- Two struts run from a lift's base up to the back of its mast. This part joins both to the mast.
- It is fixed to a flat steel plate behind the mast, 121 mm wide with rounded edges. Datum: that plate's rear face, on the centre line, level with the strut bolts.
- Each strut ends in a flat, 4 mm thick and 38 wide, with an 11 mm hole 18 mm from its end. The flats stand upright and point 43 degrees outward from straight back.
- The hole in each flat's front face is 46 mm off centre and 31 behind the datum.
- The plate ends 25 mm below the datum; another welded tube begins 25 above.
- Each strut pulls down and outward with up to 6.8 kN, 29 degrees from upright.
- Outdoors, 1,500 lifts a year, one in each.

The ears should lie in the planes of the struts, so that the flattened ends bolt up without being twisted. One strip with two bends gives both ears: 8 mm S235, laser cut, bent to an 8 mm inner radius, welded to the plate and powder coated.

The strip is 45 mm high, which leaves 2.5 mm for the welds above and below. Its middle lies flat on the plate. At about 26 mm either side of centre the ears turn back, 43 degrees out from straight back. Each has an 11 mm hole for an M10 bolt, 18 mm from the tip.

The strut's downward 5.9 kN acts about 33 mm from the bend. With the outward pull it gives 83 MPa in the plane of the ear, against 235. The strut lies beside the ear, not in it. With that 6 mm offset, the outward 3.3 kN adds about 41 MPa of bending across the ear, which makes about 124 MPa at the edge. The downward pull also twists the ear, with about 42 MPa of shear. All this together comes to at most about 144 MPa, or 216 at 1.5 times the load, even if the bolted strut doesn't steady the ear.

A 5 mm strip would be too thin. Its ears would see about 223 MPa from pull and bending, and about 237 with the twist. That leaves no margin at the full load, and is over the limit by half at 1.5 times. The proof load must still show that the 8 mm ears stay straight.

Fillets of 2.5 mm above and below would alone carry about 170 MPa, or 260 at 1.5 times the load, against a design strength of 208. So the strip is also welded down both ends, where the ears leave the plate. With a 3 mm throat there, the welds together carry less than 100 MPa, or 150 at 1.5 times the load. The strip is welded on before the tube above it, which would keep the torch from the upper weld.

The model below shows no welds. The part in FreeCAD (millimetres):

```python
"""Strut bracket."""

import math

import FreeCAD as App
import Part
from FreeCAD import Vector

SIDES = (-1, 1)
CLEAR = {6: 6.6, 8: 9, 10: 11, 12: 13}  # clearance holes for bolts
HEAVY = 8  # plate
BEND_R = 8  # inner bend radius
SEAT_V = -40
WINCH_V = -8
ARM_X = 30
ARM_ANGLE = 43
STRUT_WALL = 2
STRUT_SHIFT = 10
STRUT_HEAD = 10
LUG_END = 18
BRACKET_H = 45

# the two rear arms of the lift's base, whose direction the struts follow; each runs along its own y
ARMS = [
    App.Placement(
        Vector(s * ARM_X, WINCH_V - SEAT_V, 0),
        App.Rotation(Vector(0, 0, 1), -s * ARM_ANGLE),
    )
    for s in SIDES
]


def upright_edges(shape, y):
    """The edges along z that stand at the given y."""
    return [
        e
        for e in shape.Edges
        if e.BoundBox.ZLength > BRACKET_H / 2
        and all(abs(v.Y - y) < 1e-4 for v in e.Vertexes)
    ]


ear_x = STRUT_SHIFT + STRUT_WALL  # inner face of the ear, across the arm
ear_y = STRUT_HEAD + LUG_END
slope = math.tan(math.radians(ARM_ANGLE))
inner_tip = ARMS[1].multVec(Vector(ear_x, ear_y, 0))
outer_tip = ARMS[1].multVec(Vector(ear_x + HEAVY, ear_y, 0))
inner_knee = inner_tip.x - (inner_tip.y - HEAVY) * slope
outer_knee = outer_tip.x - outer_tip.y * slope

right = [
    (outer_knee, 0),
    (outer_tip.x, outer_tip.y),
    (inner_tip.x, inner_tip.y),
    (inner_knee, HEAVY),
]
left = [(-x, y) for x, y in reversed(right)]

points = [Vector(x, y, -BRACKET_H / 2) for x, y in right + left]
outline = Part.makePolygon(points + points[:1])
bracket = Part.Face(outline).extrude(Vector(0, 0, BRACKET_H))

# inner bends, then outer bends
bracket = bracket.makeFillet(BEND_R, upright_edges(bracket, HEAVY))
bracket = bracket.makeFillet(BEND_R + HEAVY, upright_edges(bracket, 0))

for s, arm in zip(SIDES, ARMS):
    bolt = Part.makeCylinder(
        CLEAR[10] / 2,
        HEAVY,
        arm.multVec(Vector(s * ear_x, STRUT_HEAD, 0)),
        arm.Rotation.multVec(Vector(s, 0, 0)),
    )
    bracket = bracket.cut(bolt)

result = bracket
Part.show(result)
```
